This link carries a child's pull, up to 100 N, from the trigger of a toy grabber to the cap that closes its fingers. It slides 24 mm.

Datum: rear end at y = 0, seam with the fixed stem at z = 0, this piece mainly at z > 0.

- Trigger: a tongue 6.6 mm wide with 3.8 mm eyes at y = -9.5 and -18.5. Past y = -14 it is cut back to z = 1. It must fit one way only.
- Stem: half tube, 15 outside and 12 inside. Two ribs at x = ±(3.55 to 4.85) reach up to 4.5 mm past the seam.
- Handle: a wall at y = -6.5 with a 15.5 mm hole must stop the return. The room behind it is just over 18 wide and, under two rails, 2.5 high from the seam.
- Hub: a 15.5 mm bore with a flat 6 from the axis, at z < 0. The rod must enter one way only.
- Cap: a 6.5 mm socket from y = -242.8 to -250, and an axial 2.6 x 8 tapping screw through a 1.5 mm floor. Behind the socket, a 15.3 mm bore goes over the rod as far as y = -216, with a rib 5.9 from the axis, at z < 0.
- 100,000 a year.

In tension, a half tube with a 1.5 mm wall has 32 mm2 of section, so 100 N makes 3 MPa. But the pull runs on the axis, 4.3 mm from the half tube's centroid: 430 N mm on a modulus of 33 mm3 adds 13 MPa at the edges by the seam, where the spine is missing. That makes 16 MPa, against some 40 at which ABS yields. The trigger's pegs are worse off, since they bend, and need a load test.

A 2 mm spine rides in the stem's hollow with 0.25 mm to spare. Nine cross ribs, 6.6 mm wide, brace it, and the rear seven run between the stem's ribs. At the rear the spine drops away in two steps under two tapered pegs. The second step lets the trigger's tongue seat one way only.

Two ears, 18 mm across and 2 thick, meet the handle's wall on the return. At the front an end disc closes the round section and has a flat 5.75 mm from the axis, which lets the rod into the hub one way only.

The pin beyond it takes the screw. About 4 mm of full thread in ABS shears at 100 / (π x 2.6 x 4) = 3 MPa. The rod is moulded open side down, and one side pin cores the pilot.

The model, in CadQuery:

```python
"""Pull rod. X across, Y along the stem from its rear end, Z toward its outside."""

import math
import cadquery as cq

WALL = 1.5
RIB = 1.1
FINE_DRAFT = 0.6  # degrees, on ribs, bores and sliding faces
PLAY = 0.25  # a side, between pieces that slide
LEAD = 0.4  # lead-in chamfers
PILOT_D, PILOT_L = 2, 7.2
SOCKET_L = 34
TRIGGER_GAP = 0.5
STALK_D = 11
STALK_WEB = 2
TONGUE_W = 6.6
ROD_END = 26.5  # from the trigger's finger loop to the rod's rear end
EYE_BORE, PEG_PLAY, PEG_L, PEGS = 3.8, 0.3, 5.2, (9.5, 18.5)  # the rod's pegs, from its rear end; the stem keeps the tongue on them
KEY_FROM = sum(PEGS) / 2  # beyond this the tongue is cut back on one side, over a step of the rod's spine: the trigger goes in one way only
BAR_D = 15
BORE_R = BAR_D / 2 - WALL
ROD_L, ROD_PIN_L, ROD_DISC_T, EAR_W, EAR_T = 250, 7.5, 2.5, 18, 2
EAR_L = SOCKET_L - WALL + TRIGGER_GAP - ROD_END
ROD_PIN_D = 6.2
ROD_FLAT = BORE_R - PLAY  # from the axis to the spine's free edge, and to the flat of the end disc
SPINE_T, SPINE_FROM, SPINE_RAMP, ROD_RIB_PITCH, ROD_RIBS = 2, 24, 6, 24, 9
SUCKER_PITCH, SUCKER_X, SUCKER_D, SUCKER_H, DIMPLE_R, DIMPLE_DEPTH = 12, 3.8, 6.8, 0.8, 2.2, 0.6
ROD_SUCKERS = 11
ROD_SUCKER_FIRST = 42


def drafted(width, y0, y1, start, end):
    """A rectangle from y0 to y1 drawn along Z from start to end, narrowing as it goes."""
    return (
        cq.Workplane("XY", origin=(0, (y0 + y1) / 2, start))
        .rect(width, y1 - y0)
        .extrude(end - start, taper=FINE_DRAFT)
    )


def bar(radius, y0, y1):
    """A round bar along Y, its seam on the open side."""
    plane = cq.Plane(origin=(0, y1, 0), xDir=(0, 0, -1), normal=(0, -1, 0))
    return cq.Workplane(plane).circle(radius).extrude(y1 - y0)


def sucker_pair():
    """Two dimpled suckers side by side on the round bar, drawn along the mould's pull."""
    crown = BAR_D / 2 + SUCKER_H
    lean = math.asin(SUCKER_X / BAR_D * 2) * 0.9
    reach = crown + DIMPLE_R - DIMPLE_DEPTH
    top_r = SUCKER_D / 2 - crown * math.tan(math.radians(3))
    pin = cq.Workplane(obj=cq.Solid.makeCone(SUCKER_D / 2, top_r, crown, cq.Vector(0, 0, 1)))
    pair = (
        pin.translate((-SUCKER_X, 0, 0))
        .union(pin.translate((SUCKER_X, 0, 0)))
        .intersect(bar(crown, -SUCKER_D, SUCKER_D))
    )
    dimple = cq.Workplane("XY").sphere(DIMPLE_R, direct=(0, -1, 0))
    for side in (-1, 1):
        pair = pair.cut(dimple.translate((side * reach * math.sin(lean), 0, reach * math.cos(lean))))
    return pair


disc_y = -ROD_L + ROD_PIN_L

# end disc with its flat, drafted both ways from the middle
disc = drafted(BAR_D + 4, disc_y, disc_y + ROD_DISC_T, 0, BAR_D / 2 + 1).union(
    drafted(BAR_D + 4, disc_y, disc_y + ROD_DISC_T, 0, -ROD_FLAT)
)

# half a tube with its suckers, and two ears that stop its return at the handle's wall
rod = (
    drafted(BAR_D + 2, disc_y + WALL / 2, 0, PLAY, BAR_D)
    .union(disc)
    .intersect(bar(BAR_D / 2, disc_y - 1, 1))
)
suckers = sucker_pair()
for k in range(ROD_SUCKERS):
    rod = rod.union(suckers.translate((0, -ROD_SUCKER_FIRST - k * SUCKER_PITCH, 0)))
rod = rod.union(drafted(EAR_W, -EAR_L, 0, PLAY, PLAY + EAR_T))
rod = rod.cut(bar(BORE_R, disc_y + WALL / 2, 1).cut(disc))

# the spine rides in the stem's hollow, and runs out in two steps that seat the trigger's tongue
steps = [
    (0, STALK_D / 2),
    (KEY_FROM - PLAY / 2, STALK_D / 2),
    (KEY_FROM, STALK_WEB / 2),
    (SPINE_FROM, STALK_WEB / 2),
    (SPINE_FROM + SPINE_RAMP, -ROD_FLAT),
    (ROD_L, -ROD_FLAT),
    (ROD_L, BAR_D),
    (0, BAR_D),
]
outline = cq.Workplane("YZ").polyline([(-y, z) for y, z in steps]).close().extrude(SPINE_T, both=True)
spine = drafted(
    SPINE_T, disc_y + WALL / 2, -PEGS[0] + TONGUE_W / 2, BORE_R + WALL / 2, -BORE_R
).intersect(outline)
rod = rod.union(spine)

# cross ribs brace the spine and guide the stem's ribs
rib = drafted(TONGUE_W, -RIB / 2, RIB / 2, BORE_R + WALL / 2, 2 * PLAY).intersect(
    bar(BORE_R + WALL / 4, -RIB, RIB)
)
for k in range(ROD_RIBS):
    rod = rod.union(rib.translate((0, -SPINE_FROM - SPINE_RAMP - WALL - k * ROD_RIB_PITCH, 0)))

# two pegs for the trigger's tongue
peg = (EYE_BORE - PEG_PLAY) / 2
for y in PEGS:
    rod = rod.union(
        cq.Workplane("XZ", origin=(0, -y, 0))
        .polyline([
            (0, -PEG_L),
            (peg - 0.1 - LEAD, -PEG_L),
            (peg - 0.1, 2 * LEAD - PEG_L),
            (peg + 0.06, BORE_R + 0.3),
            (0, BORE_R + 0.3),
        ])
        .close()
        .revolve(360, (0, 0, 0), (0, 1, 0))
    )

# the pin that takes the cap's screw
boss_l = ROD_PIN_L + WALL / 2
root = ROD_PIN_D / 2 + boss_l * math.tan(math.radians(FINE_DRAFT))
boss = (
    cq.Workplane("YZ", origin=(0, -ROD_L, 0))
    .polyline([(0, 0), (0, ROD_PIN_D / 2 - 0.3), (0.3, ROD_PIN_D / 2), (boss_l, root), (boss_l, 0)])
    .close()
    .revolve(360, (0, 0, 0), (1, 0, 0))
)
# the screw's pilot hole, with a lead-in
pilot = (
    cq.Workplane("YZ", origin=(0, -ROD_L, 0))
    .polyline([
        (0, 0),
        (0, PILOT_D / 2 + LEAD),
        (LEAD, PILOT_D / 2),
        (PILOT_L, PILOT_D / 2 - 0.06),
        (PILOT_L, 0),
    ])
    .close()
    .revolve(360, (0, 0, 0), (1, 0, 0))
)
rod = rod.union(boss).cut(pilot)

result = rod
```
